Under the front edge of a dining chair's seat, a member must span the two front legs, carry the seat and act as the stop that sets the legs square. From the centre plane, the legs' inner faces are at ±167 mm; each offers a flat strip from 3 to 27 mm behind the leg's front. Bolts through corner blocks press each leg against the member's end with about 3,500 N.

The blocks lie against its rear face. Each is glued there and held by two 4 mm screws that enter at ±118 mm, 10 mm above and below mid-height, at 45° and 19 mm deep. One 4 mm screw passes upward through the middle into the seat. A sitter may put 1,000 N on the middle of the front edge. Heated rooms; 20,000 a year.

Moulded beech, 20 × 44 mm, sawn square to 334 mm. The square ends do the locating, so length and squareness matter more here than anything else. Placed 4 to 24 mm behind the legs' fronts, the 20 mm thickness lies wholly on the flat strip. The end pressure is 3,500 / 880 = 4 MPa along the grain, which is low.

The height comes from bending. 1,000 × 334 / 4 = 83,500 N·mm acts on the middle, just where the seat screw's 4.5 mm hole takes wood away. The remaining 15.5 mm of width gives 5,000 mm³ and 17 MPa, far below beech's strength.

The slanted pilots for the block screws go about 13 mm into the thickness, so they don't break out at the front. One jig drills all five holes. The long edges are rounded to 2 mm.

CAD program (CadQuery, mm):

```python
"""Front apron. The origin is its middle, 14 mm behind the legs' fronts; +Y points to the rear, +Z up."""

import math
import cadquery as cq

APRON_H, APRON_T, APRON_R = 44, 20, 2
FRONT_INSET = 4
LEG_X = 167
LEG_D = 39
FLAT = 12
BLOCK_GRIP = 16  # the wood under each screw's head
FRONT_BOLT_ANGLE = 45
SCREW_ROWS = (-10, 10)
BOLT_D = 6
LONG_BOLT = 70
WASHER_T = 1.6
LOCK_T = 1.6
INSERT_DRIVE = 4
INSERT_SINK = 2
ENGAGED = 2 * BOLT_D  # the least thread that a bolt takes in an insert
SCREW_HOLE = 4.5
SCREW_PILOT = 2.8
BLOCK_SCREW = 35
GRIP = LONG_BOLT - LOCK_T - WASHER_T - INSERT_SINK - INSERT_DRIVE - ENGAGED


def point_of(d):
    """The length of a twist drill's point."""
    return d / 2 / math.tan(math.radians(118 / 2))


def pilot_x():
    """Where a block's screws enter the apron's inner face."""
    a = math.radians(FRONT_BOLT_ANGLE)
    x = LEG_X + FLAT / 2 - (GRIP - BLOCK_GRIP) * math.sin(a)
    y = LEG_D - FLAT / 2 + (GRIP - BLOCK_GRIP) * math.cos(a)
    return x - (y - FRONT_INSET - APRON_T) / math.tan(a)


PILOT_DEPTH = BLOCK_SCREW - BLOCK_GRIP - 1

apron = (
    cq.Workplane("YZ")
    .rect(APRON_T, APRON_H)
    .extrude(LEG_X, both=True)
    .edges("|X")
    .fillet(APRON_R)
)

# in the front apron: its screw keeps the seat centred
apron = apron.faces("<Z").workplane(origin=(0, 0, 0)).hole(SCREW_HOLE)

# the drill starts outside the apron, to clear the whole slanted mouth
pilot = (
    cq.Workplane("XY")
    .polyline([
        (0, -SCREW_PILOT),
        (SCREW_PILOT / 2, -SCREW_PILOT),
        (SCREW_PILOT / 2, PILOT_DEPTH),
        (0, PILOT_DEPTH + point_of(SCREW_PILOT)),
    ])
    .close()
    .revolve(360, (0, 0, 0), (0, 1, 0))
    .rotate((0, 0, 0), (0, 0, 1), 180 + FRONT_BOLT_ANGLE)
)

for z in SCREW_ROWS:
    right = pilot.translate((pilot_x(), APRON_T / 2, z))
    apron = apron.cut(right).cut(right.mirror("YZ"))

result = apron
```
